Rear support of a portable hydraulic rebar bender, put down on rough ground between bends. Its front stands on two legs, 114 mm apart and 234 mm ahead of this part.

- The floor is 72 mm below the tool's axis, and the tool must stand level without being held.
- The part mounts under the aluminium motor plate, on a flat seat 42 mm below the axis. The seat runs 10.3 mm forward from the plate's rear face and is 61 mm wide. A step up to 5.5 mm high closes its front.
- Two M5 threads, 12 mm deep, enter the seat 5 mm ahead of the rear face and 8 mm either side of centre.
- The tool weighs 14.8 kg. One side of the part may take all of that, and as much again as drag along the ground.
- Outdoor use, among wet cement.
- 3,000 a year.

The part bridges 30 mm from seat to floor and has to resist tipping sideways. I cut it by laser from 10 mm S235 plate, which fits the 10.3 mm seat, and powder coat it against wet cement. A flat profile needs no die at 3,000 a year.

It is an arch 90 mm wide at the floor, with two pads that start 18 mm from the centre. The tool therefore rests on two spread areas, and a stone under the middle does not rock it.

The bridge is 10 mm high, with two 5.5 mm holes for M5 screws from below. Under it the arch leaves 20 mm. A screw head 5 mm high thus stays 15 mm off the ground, and a key reaches it.

Dragged lengthways by 145 N at one pad's end, the bridge bends at the nearer screw hole: 145 x 37 / 139 mm³ = 39 MPa, which mild steel carries easily.

CAD program (CadQuery, mm):

```python
"""Foot, placed as on the tool.

x runs rearward from the motor plate's front face, which lies 22 mm ahead of its rear face; z runs up from the tool's axis.
"""

import cadquery as cq

AXIS = 72  # above the floor
FOOT_X = 17
FOOT_T = 10
FOOT_TOP = -42
FOOT_BRIDGE = 10
FOOT = [(40, FOOT_TOP), (45, -AXIS), (18, -AXIS), (16, FOOT_TOP - FOOT_BRIDGE)]
FOOT_SCREWS = [(FOOT_X, -8), (FOOT_X, 8)]


foot = (
    cq.Workplane("YZ", origin=(FOOT_X, 0, 0))
    .polyline(FOOT + [(-y, z) for y, z in reversed(FOOT)])
    .close()
    .extrude(FOOT_T / 2, both=True)
)
foot = foot.edges("|X").edges("not >Z").fillet(2)
foot = foot.edges("|X").edges(">Z").fillet(1)
foot = (
    foot.copyWorkplane(cq.Workplane("XY", origin=(0, 0, FOOT_TOP)))
    .pushPoints(FOOT_SCREWS)
    .hole(5.5)
)

result = foot
```
